A robot's face is a curved display on a frame. It needs a cover that protects the display's top and side edges and finishes the head.

Datum: the display's upright axis of curvature, at the top of the frame's floor; front is -y.
- Display face: 58 mm radius, 104 mm wide, z = 4.5 to 86.5. The frame's sill below it is 106 mm wide.
- The frame's floor is 5 mm thick and 112.6 mm wide, with 3.4 mm holes at x = ±51, y = -6 and 4. The cover is screwed on from below.
- It is fitted from behind, after the display.
- The display's lead arrives from behind at x = 0, z = 17.5, and must stay reachable.
- Knocks by hand; indoors.
- Two a year. Keep it light, as it sits at the top of the robot.

Sintered PA12 suits a hollow, double-curved shell made twice a year: no mould, and no draft to worry about. At the middle the walls are 3 mm on top and 4 mm front and back.

The front opening is 115 mm wide low down, which lets the frame pass as the hood slides on from behind. It narrows toward the brow, which ends 0.5 mm above the display. On each side a rolled rim stands about 6 mm ahead of the display's edge, so a knock from the side meets nylon before the edge.

The back is open to z = 53.5, as wide as the front, which leaves the lead and its plug within reach.

Beyond the display the shell swells into a hollow lobe on each side, 172 mm over both. A 9 mm high pad runs out to each lobe's wall and takes two 2.9 mm tapping screws, with 8 mm of thread engaged.

The model, in build123d:

```python
"""Hood. A cap over the screen with a rim and a hollow lobe on each side; open at the back. The brief's datum lies at (0, 15, 558.5) here."""

import math
from bisect import bisect
from itertools import accumulate
from build123d import *

TAPPING_PILOT = {2.2: 1.7, 2.9: 2.3}
HOOD = [(0, -50, 48, 520, 661.5, (2.1, 3), 617, 20), (20, -47, 47, 520, 660.5, (2.1, 3), 616, 20), (34, -40, 45, 522, 658.5, (2.1, 3), 614, 18), (46, -29, 42, 527, 653, (2.2, 3), 607, 15),
        (55, -18, 38, 536, 644, (2.3, 3), 598, 10), (62, -12, 35, 540, 634, (2.3, 3), 590, 5), (72, -5, 30, 543, 624, (2.2, 2.8), 581, 0), (80, 2, 23, 553, 607, 2.2, 578, 0),
        (84, 7, 18, 564, 593, 2, 578, 0), (86, 11, 14, 574, 582, 2, 578, 0)]
HOOD_ROOM = [(0, -46, 44, 524, 658.5, (2.1, 3), 616, 20), (20, -43, 43, 524, 657.5, (2.1, 3), 615, 20), (33, -36, 41, 526, 655.5, (2.1, 3), 613, 18), (44, -24, 38, 531, 650, (2.2, 3), 606, 15),
             (53, -10, 34, 540, 640, (2.3, 3), 597, 10), (60, -3, 31, 545, 630, (2.3, 3), 589, 5), (69, 0, 27, 547, 621, (2.2, 2.8), 581, 0), (76, 4, 21, 556, 605, 2.2, 578, 0),
             (80, 9, 16, 568, 588, 2, 578, 0)]
HOOD_RIM = [(546, -4, 0, 59, 62), (555, -12.5, -4, 56, 64), (575, -16, -7, 55.5, 65), (605, -17, -7, 55.5, 65), (622, -15.5, -5, 54, 62.5), (632, -11, -3, 53, 59), (638, -5, -2, 54, 56)]
HOOD_OPEN, HOOD_NAPE, HOOD_BROW = 57.5, 612, 645.5
HOOD_SCREWS, HOOD_PAD = [(51, 9), (51, 19)], ((47, 76), (5, 23), 9)
SCREEN_HALF = 52
SCREEN_CORNER = 12
FRAME_LOW = 553.5
FRAME_FLOOR = 5
X = Vector(1, 0, 0)
Z = Vector(0, 0, 1)
BASE = (Align.CENTER, Align.CENTER, Align.MIN)


def outline(*corners):
    """A flat shape through corners (x, y) or (x, y, radius)."""
    points, runs = [Vector(c[0], c[1]) for c in corners], []
    for k, p in enumerate(points):
        r = corners[k][2] if len(corners[k]) > 2 else 0
        u, v = (points[k - 1] - p).normalized(), (points[(k + 1) % len(points)] - p).normalized()
        half = math.acos(max(-1, min(1, u.dot(v)))) / 2
        runs.append([p + u * (r / math.tan(half)), p + (u + v).normalized() * (r / math.sin(half) - r), p + v * (r / math.tan(half))] if r else [p])
    return closed(runs)


def closed(runs):
    edges = []
    for run, following in zip(runs, runs[1:] + runs[:1]):
        if len(run) == 3:
            edges.append(Edge.make_three_point_arc(*run))
        if (run[-1] - following[0]).length > 1e-6:
            edges.append(Edge.make_line(run[-1], following[0]))
    return Face(Wire(edges))


def mirrored(corners):
    """Corners on one side of the y axis, followed by their mirror images."""
    return [*corners, *((-c[0], *c[1:]) for c in reversed(corners))]


def prism(shape, low, high, plane=Plane.XY, mode=Mode.ADD):
    """Extrudes a flat shape from low to high along the plane's normal."""
    extrude(plane.offset(low) * shape, high - low, dir=plane.z_dir, mode=mode)


def block(xs, ys, zs, mode=Mode.ADD):
    with Locations(tuple(sum(span) / 2 for span in (xs, ys, zs))):
        Box(*(abs(b - a) for a, b in (xs, ys, zs)), mode=mode)


def bosses(points, along, d, long, mode=Mode.ADD):
    with Locations(*(Plane(Vector(p), z_dir=along) for p in points)):
        Cylinder(d / 2, long, align=BASE, mode=mode)


def drill(points, along, d, deep):
    bosses(points, along, d, deep, Mode.SUBTRACT)


def on(points, z):
    return [(x, y, z) for x, y in points]


def section(x, y0, y1, z0, z1, n, mid, lean):
    """A full-shouldered oval across X; n is 2 for an ellipse and more for a squarer one, above and below mid; lean tips it back and brings its crown forward."""
    y, half, edges = (y0 + y1) / 2, (y1 - y0) / 2, []
    for high, power in zip((z1 - mid, z0 - mid), n):
        turns = [k * math.pi / 400 for k in range(401)]
        oval = [(math.copysign(abs(math.cos(t)) ** (2 / power), math.cos(t)), abs(math.sin(t)) ** (2 / power) if 0 < k < 400 else 0) for k, t in enumerate(turns)]
        fine = [Vector(x, y + half * c - 0.4 * lean * s * s * (high > 0), mid + high * s - lean * c * (1 - s)) for c, s in oval]
        run = [0, *accumulate((b - a).length for a, b in zip(fine, fine[1:]))]
        spots = [(bisect(run, s := run[-1] * k / 12) - 1, s) for k in range(1, 12)]
        points = [fine[0], *(fine[i] + (fine[i + 1] - fine[i]) * ((s - run[i]) / (run[i + 1] - run[i])) for i, s in spots), fine[-1]]
        ways = [Z * math.copysign(run[-1] / 12, way * high) for way in (1, -1)]
        edges.append(Edge.make_spline(points, ways, parameters=list(range(13)), scale=False))
    return Wire(edges)


def body(rows, count=24, at=Plane.XY):
    """A smooth solid through rows (x, y0, y1, z0, z1, n, mid, lean), lofted at even steps."""
    flat = [(*r[:5], *(r[5] if isinstance(r[5], tuple) else (r[5], r[5])), *r[6:]) for r in rows]
    steps = [math.hypot(b[0] - a[0], max(abs(v - u) for u, v in zip(a[1:5], b[1:5]))) for a, b in zip(flat, flat[1:])]
    rates = [[(v - u) / h for u, v in zip(a, b)] for a, b, h in zip(flat, flat[1:], steps)]
    slopes = [rates[0], *([2 * p * q / (p + q) if p * q > 0 else 0 for p, q in zip(a, b)] for a, b in zip(rates, rates[1:])), rates[-1]]
    wires = []
    for i in range(count):
        s, k = i * sum(steps) / (count - 1), 0
        while k < len(steps) - 1 and s > steps[k]:
            s, k = s - steps[k], k + 1
        t, h = s / steps[k], steps[k]
        r = [(1 + 2 * t) * (1 - t) ** 2 * a + t * (1 - t) ** 2 * h * p + t * t * (3 - 2 * t) * b + t * t * (t - 1) * h * q for a, b, p, q in zip(flat[k], flat[k + 1], slopes[k], slopes[k + 1])]
        wires.append(at * section(*r[:5], (r[5], r[6]), *r[7:]))
    return Solid.make_loft(wires)


FRONT = Plane.XZ  # sketches in (x, z), extruded along -y

rows = [*((-r[0], *r[1:]) for r in reversed(HOOD[1:])), *HOOD]
room = [*((-r[0], *r[1:]) for r in reversed(HOOD_ROOM[1:])), *HOOD_ROOM]
outer, inner, floor = body(rows, 41), body(room, 37), FRAME_LOW + FRAME_FLOOR
rim = body([(*r, 2, (r[3] + r[4]) / 2, 0) for r in HOOD_RIM], 14, Plane((0, 0, 0), x_dir=Z, z_dir=-X))
half = [(HOOD_OPEN, 500), (HOOD_OPEN, 612, 60), (SCREEN_HALF + 2, HOOD_BROW, SCREEN_CORNER + 1.5)]
with BuildPart() as hood:
    add(outer)
    add([rim, rim.mirror(Plane.YZ)])
    add(inner, mode=Mode.SUBTRACT)
    prism(outline(*mirrored(half)), -2, 80, FRONT, Mode.SUBTRACT)
    prism(outline((-HOOD_OPEN, 499), (HOOD_OPEN, 499), (HOOD_OPEN, HOOD_NAPE, 6), (-HOOD_OPEN, HOOD_NAPE, 6)), -80, 0, FRONT, Mode.SUBTRACT)
    for side in (-1, 1):
        block([side * x for x in HOOD_PAD[0]], HOOD_PAD[1], (floor, floor + HOOD_PAD[2]))
    drill(on(mirrored(HOOD_SCREWS), floor), Z, TAPPING_PILOT[2.9], HOOD_PAD[2])

result = hood.part
```
